This is the bottom of a router's box-shaped arm, which reaches forward from a column. Lengths are from the back of the arm's front end plate.

- Fits between two upright side plates 186.5 apart, and between end plates 1,878 apart. The arm is 415 high.
- Stands on the column, whose front plate lies from 1,537 to 1,549. Inside, the column is 176.5 wide and runs on to the arm's rear.
- The head, 350 kg, hangs as far forward as 210.
- Fourteen cables and tubes rise from column to arm, in a space 130 wide and from 1,605 to 1,665 along.
- Welded all round, then annealed.
- 120 a year.

The floor is the arm's lower flange, in compression when the head is forward. The head's moment at the column is 350 x 9.81 x 1.33 = 4.6 kN m. If the flanges took it all, that is 11.4 kN over 186.5 x 12 mm, or 5 MPa. The 12 mm thickness is there for stiffness and for welding, not for strength.

I cut it from S355 plate by laser, 186.5 x 1,878 mm, so it fills the space between the sides and is welded along its edges. That leaves no gap to drop it in: it is welded to one side plate first, and the other side and the end plates are then set against it.

The cables need a way up, and 160 x 110 mm passes them with room for their plugs. It leaves only 13 mm of floor on each side, so its place matters: centred at 1,625 mm, it starts 21 mm behind the column's front plate. The floor is whole where the bending is greatest, and the column carries the arm round the hole. The corners are rounded to 15 mm.

The model, in build123d:

```python
"""Arm floor. Origin: the middle of its underside, 939 behind the back of the front end plate, with y to the rear.
ARM_Y and hole_y count from a point 250 behind the back of that plate."""

from build123d import *

CUT = Mode.SUBTRACT
ORIGIN = [(0, 0)]


def slab(w, h, z0, z1, points=ORIGIN, r=0, mode=Mode.ADD, on=Location()):
    """Rectangles with corners of radius r, from z0 to z1."""
    with BuildSketch(Plane(on * Pos(0, 0, z0))) as outline:
        with Locations(*points):
            RectangleRounded(w, h, r) if r else Rectangle(w, h)
    extrude(outline.sketch, amount=z1 - z0, dir=Plane(on).z_dir, mode=mode)


GRIND = 0.5  # taken off each guide seat once its weldment has been annealed, and straightened to within 0.3
PLATE_T = 12
Y_SEAT = 1680
BAR_T = 40 - GRIND
ARM_X = (Y_SEAT + BAR_T, 1930)
ARM_Y = (-262, 1640)
ARM_W = ARM_X[1] - ARM_X[0]
ARM_L = ARM_Y[1] - ARM_Y[0] - 2 * PLATE_T
ARM_MID_Y = sum(ARM_Y) / 2


def arm_flange(hole_y):
    slab(ARM_W - 2 * PLATE_T, ARM_L, 0, PLATE_T)
    slab(160, 110, 0, PLATE_T, [(0, hole_y - ARM_MID_Y)], 15, CUT)  # cable way


with BuildPart() as floor:
    arm_flange(1375)

result = floor.part
```
